A pusher propeller on a small petrol engine needs a streamlined cover over its hub and nut.

Heights are from the propeller's mounting face, along the shaft.
- The cover's edge seats at height 0 on a plate 94 mm in diameter.
- Hub: 36 mm in diameter, 22 high. Near the cover's edge the two blades fill a space 24 mm wide, up to height 20.
- The propeller nut ends in a stem 10 mm in diameter, from height 52 to 88, with an M4 thread 12 deep in its end.
- It turns at up to 8,500 rpm and must run true.
- It comes off with one screw to reach the nut.
- Exhaust, rain and sun.
- One per aircraft, 40 a year.

At 8,500 rpm the rim moves at 42 m/s. In a whole ring the hoop stress is density times speed squared, about 1.8 MPa, but the notches for the blades cut the ring up to height 24. Beside them the wall has to hold itself as a cantilever 24 mm high. A wall 1.8 mm thick would be thrown outward with 0.068 N/mm², which would bend its root with up to 0.068 x 24² / 2 = 19.6 N mm per mm of width, or 36 MPa. Printed PA12 breaks at about 48 MPa when cool, and creeps at much less in sun and exhaust.

So the wall is 4 mm thick. The load grows with the thickness, but the strength in bending with its square, which brings the stress down to 36 x 1.8 / 4 = 16 MPa, a third of the cool strength. The wall runs on to the tip without a step, which would hold rain inside. The cover is printed in PA12, and needs no mould.

It is 94 mm across, to match the plate, and 119 mm long. Two notches 32 mm wide and 24 mm high leave about 4 mm round each blade.

Running true depends on the centre. A 14 mm boss inside the tip carries a 10.1 mm pilot that fits over the nut's stem. The pilot is drilled after printing, in a jig that locates on the rim. It ends at height 90, 2 mm beyond the stem, so the rim seats first. One M4 screw, sunk into the tip with its head at height 96, pulls the cover on.

CAD program (CadQuery, mm):

```python
"""Spinner."""

import cadquery as cq

CLEAR = {2: 2.2, 2.5: 2.9, 3: 3.4, 4: 4.5, 5: 5.5, 6: 6.6, 8: 8.2}  # clearance holes
SPINNER_D = 94
SPINNER_LENGTH = 119
SPINNER_SEAT = 96
SPINNER_PILOT = 10.1
PROP_HUB = 22
PROP_NUT_LENGTH = 66


def dome(inset):
    r, length = SPINNER_D / 2 - inset, SPINNER_LENGTH - 1.5 * inset
    return (
        cq.Workplane("XZ")
        .lineTo(r, 0)
        .bezier([(r, 0.42 * length), (0.3 * r, length), (0, length)], includeCurrent=True)
        .close()
        .revolve(360, (0, 0), (0, 1))
    )


def boss(d, start, end):
    """A cylinder on the axis, from height to height."""
    return cq.Workplane("XY", origin=(0, 0, start)).circle(d / 2).extrude(end - start)


# notches for the blades
notches = cq.Workplane("XY").box(2 * SPINNER_D, 32, 2 * PROP_HUB + 4).edges("|X").fillet(6)

result = (
    dome(0)
    .cut(dome(4))  # beside the notches the wall holds itself as a cantilever
    .union(boss(14, PROP_HUB + PROP_NUT_LENGTH - 5, SPINNER_LENGTH - 5))
    .cut(boss(SPINNER_PILOT, 0, PROP_HUB + PROP_NUT_LENGTH + 2))  # centres on the nut's stem, and lets the rim seat first
    .cut(boss(CLEAR[4], 0, SPINNER_LENGTH))
    .cut(boss(7.5, SPINNER_SEAT, SPINNER_LENGTH))
    .cut(notches)
)
```
